- Passes the rider's torque from a cross trainer's crankshaft to its large plastic belt pulley.
- Datum: shaft axis, and the middle of the shaft's bearing housing.
- The shaft has a collar, 23.9 mm across, from 24 to 36 mm out. It is weldable steel, and this part is fixed to it for good.
- The pulley is centred on the same collar. Its outer face lies 29 mm out and rests against this part.
- Four M6 bolts hold the pulley, on a 66 mm circle.
- A crank hub, 32 mm across, begins 36 mm out.
- Torque: up to 113 N m, in either direction.
- Dry, inside a cover. Yearly need: 30,000.

A flat disc is enough here: the pulley needs a true face and four bolts, and only 7 mm is free between the pulley and the crank hub. I take 4 mm S235, pierced and blanked in one stroke, so that the holes stay true to the bore.

The bore is 24.1 mm and slips over the collar for welding. At the collar 113 N m is 9.4 kN, or about 125 N for each millimetre of the seam. At the bolts, 33 mm out, it is only 860 N each.

The outside diameter of 86 mm leaves 6.8 mm of steel beyond the 6.4 mm holes. Tumbling removes the burrs, which would tilt the pulley. The disc is blackened after welding, as a thick coat would spoil the face.

CAD program (CadQuery, mm):

```python
"""Drive flange. Z is the shaft axis and points outward; z = 0 is the face against the pulley, 29 mm out from the middle of the bearing housing."""

import cadquery as cq

COLLAR_BORE = 24
DRIVE_FLANGE_D = 86
DRIVE_FLANGE_T = 4
PULLEY_HOLE = 6.4

result = (
    cq.Workplane("XY")
    .circle(DRIVE_FLANGE_D / 2)
    .circle((COLLAR_BORE + 0.1) / 2)
    .extrude(DRIVE_FLANGE_T)
    .faces(">Z")
    .workplane(origin=(0, 0, DRIVE_FLANGE_T))
    .polarArray(33, 0, 360, 4)
    .hole(PULLEY_HOLE)
)
```
